A split housing, 1270 mm long, clamps the bars of indoor busbar trunking. This half is floor and right wall. Positions in mm from centre plane (x), underside (z) and mid-length (y).

- The stack stands at z 23; its profile pushes right at x 41, z 23.5–27.5 and 116.5–120.5, 31 kN/m each.
- Fanned bars' backing reaches x 45.2, z 36–108; within 20 mm of the ends only x 43.7, clear of the studs' 1.3 mm heads.
- Lower left, the other half's strap faces x −29. Six M6 screws at z 16.5, y ±540, −305, −70, 165, 400; five M6 ties midway, from the right.
- Upper right, its threaded rail is at x 33, its heel at x 35, z 138–145; M6 screws at z 128.5, all eleven places.
- Each screw pulls 7.5 kN.
- End flanges: x 49, M6 clinch studs at z 44.5 and 91.5, 11.5 from the ends.
- Hangers 1.5 m apart grip a 6 mm ledge within x 66; 900 N between them. On the left, the other half's lip lies over the floor and brings the ledge to z 6.
- Splashes, kept out by a 3 mm foam seal in each seam, squeezed to 2 mm; 1,200 a year.

Screw force has to become even pressure along the stack, and one constant section can do that. I extrude it in 6063-T6, then saw, drill, tap and powder coat it, with the contact faces masked.

The right web is 3 mm thick and clears the bars' backing by 0.8 mm. Jaws thicken it to 8 mm where the profile pushes. Along the top it becomes a 14 mm strap, about 100 times as stiff as the web (14³/3³), which carries force between screws. Each screw pulls the strap between core and heel, so 7.5 × 11.25/21.25 = 4.0 kN reaches the core, or about 3.6 allowing for bending. The 2 mm slit behind the strap must stay open, or the rail would take that force.

At the lower left, a 10 mm rail holds the threads, and a 2 mm heel below them meets the other strap.

A hollow deck lifts the stack to z 23. Beside it the web is 8 mm thick, since the tie screws' heads pull across a 17.5 mm hollow.

CAD program (CadQuery, mm):

```python
"""Lower housing. Bottom cover and right web in one extrusion."""

import cadquery as cq

SIDES = (-1, 1)  # near end, far end
WIDTH = 132
HEIGHT = 145
LENGTH = 1270
END = LENGTH / 2
WALL = 3
RECESS = 17
WEB_OUT = WIDTH / 2 - RECESS
WEB_IN = WEB_OUT - WALL
AXIS_Z = 72  # middle of the bars
DIE_R = 0.5  # corners of the extrusions
ROOT_R = 2.5  # where lips and covers leave a web
BAR_H = 95
WRAP_T = 0.5  # two layers of polyester film with their adhesive
WRAP_H = BAR_H + 2 * WRAP_T
LINER_T = WRAP_T
CORE_HALF = WRAP_H / 2 + 2 * LINER_T
DECK_Z = AXIS_Z - CORE_HALF  # the stack stands here
DECK_T = 2.5
LIP_Z = 6
NOSE_R = 1.5
JAW_T = 8
JAW_X = WEB_OUT - JAW_T
JAW_DZ = 42  # the jaws begin so far above and below the middle of the bars
HEEL_H = 4
SLIT = 2
STRAP_Z = DECK_Z - 1  # a strap is thick up to here, from the outer face of the nearer cover
LEFT_STRAP_T, RIGHT_STRAP_T = 20, 14  # the left one holds the tie screws' blind threads
LEFT_RAIL_X = WEB_OUT - LEFT_STRAP_T - SLIT
RAIL_T = 10
TOP_GAP = 0.5  # over the right web: the upper half stands on its left web alone
EDGE = HEIGHT - WALL - TOP_GAP  # top of the right web
M6 = 6
M6_CLEAR = 7
SEAM_Z = 16.5  # from the outer face of the nearer cover
SEAM_COUNT = 6
SEAM_PITCH = 235  # from the near end; the last screw closes the row
SEAM_END_Y = END - 95  # level with the fanned bars' backing
SEAM_Y = [*(n * SEAM_PITCH - SEAM_END_Y for n in range(SEAM_COUNT - 1)), SEAM_END_Y]
TIE_Y = [(a + b) / 2 for a, b in zip(SEAM_Y, SEAM_Y[1:])]
CLAMP_Y = sorted(SEAM_Y + TIE_Y)
STUD_Y = 11.5  # a clinch stud needs this much web to the end
STUD_PITCH = 55
EARTH_STUDS = (-STUD_PITCH / 2, STUD_PITCH / 2)
KEY_DROP = 8
NEUTRAL_STUDS = (EARTH_STUDS[0], EARTH_STUDS[1] - KEY_DROP)

outline = [
    (-WIDTH / 2, 0),
    (WIDTH / 2, 0),
    # The right lip, for the hangers' clamps
    (WIDTH / 2, LIP_Z),
    (WEB_OUT, LIP_Z),
    # Strap, free jaw and fixed jaw
    (WEB_OUT, EDGE),
    (WEB_OUT - RIGHT_STRAP_T, EDGE),
    (WEB_OUT - RIGHT_STRAP_T, HEIGHT - STRAP_Z),
    (JAW_X, HEIGHT - STRAP_Z),
    (JAW_X, AXIS_Z + JAW_DZ),
    (WEB_IN, AXIS_Z + JAW_DZ - (JAW_T - WALL)),
    (WEB_IN, AXIS_Z - JAW_DZ + (JAW_T - WALL)),
    (JAW_X, AXIS_Z - JAW_DZ),
    (JAW_X, DECK_Z),
    # Rail for the seam screws' threads; its bare heel bonds the halves and stops the squeeze of the seal
    (-LEFT_RAIL_X, DECK_Z),
    (-LEFT_RAIL_X, WALL + HEEL_H),
    (-LEFT_RAIL_X - SLIT, WALL + HEEL_H),
    (-LEFT_RAIL_X - SLIT, WALL),
    (-WIDTH / 2, WALL),
]

# The deck is hollow between the rail and the seat under the tie screws' heads
hollow_x0, hollow_x1 = RAIL_T - LEFT_RAIL_X, JAW_X
hollow_z0, hollow_z1 = WALL, DECK_Z - DECK_T

half = (
    cq.Workplane("XZ")
    .polyline(outline)
    .close()
    .moveTo((hollow_x0 + hollow_x1) / 2, (hollow_z0 + hollow_z1) / 2)
    .rect(hollow_x1 - hollow_x0, hollow_z1 - hollow_z0)
    .extrude(END, both=True)
)

# The lip's two corners have their own radii, all the others the die's
half = half.edges("|Y").filter(lambda e: abs(e.Center().z - LIP_Z) > 0.1).fillet(DIE_R)
half = half.edges("|Y").edges(cq.selectors.NearestToPointSelector((WEB_OUT, 0, LIP_Z))).fillet(ROOT_R)
half = half.edges("|Y").edges(cq.selectors.NearestToPointSelector((WIDTH / 2, 0, LIP_Z))).fillet(NOSE_R)

web_face = cq.Workplane("YZ", origin=(WEB_OUT, 0, 0))
rail_face = cq.Workplane("YZ", origin=(-LEFT_RAIL_X, 0, 0))

# Seam screws' holes in the strap
strap_holes = (
    web_face.pushPoints([(y, HEIGHT - SEAM_Z) for y in CLAMP_Y])
    .circle(M6_CLEAR / 2)
    .extrude(-WEB_OUT)
)

# Seats for the flange studs
stud_seats = (
    web_face.pushPoints([(end * (END - STUD_Y), AXIS_Z + z) for end in SIDES for z in NEUTRAL_STUDS])
    .circle(M6 / 2)
    .extrude(-WEB_OUT)
)

# Seam screws' threads in the rail
rail_threads = (
    rail_face.pushPoints([(y, SEAM_Z) for y in SEAM_Y])
    .circle(M6 / 2)
    .extrude(RAIL_T)
)

# The tie screws pass through web and rail
tie_holes = (
    web_face.pushPoints([(y, SEAM_Z) for y in TIE_Y])
    .circle(M6_CLEAR / 2)
    .extrude(-(WEB_OUT + LEFT_RAIL_X))
)

result = half.cut(strap_holes).cut(stud_seats).cut(rail_threads).cut(tie_holes)
```
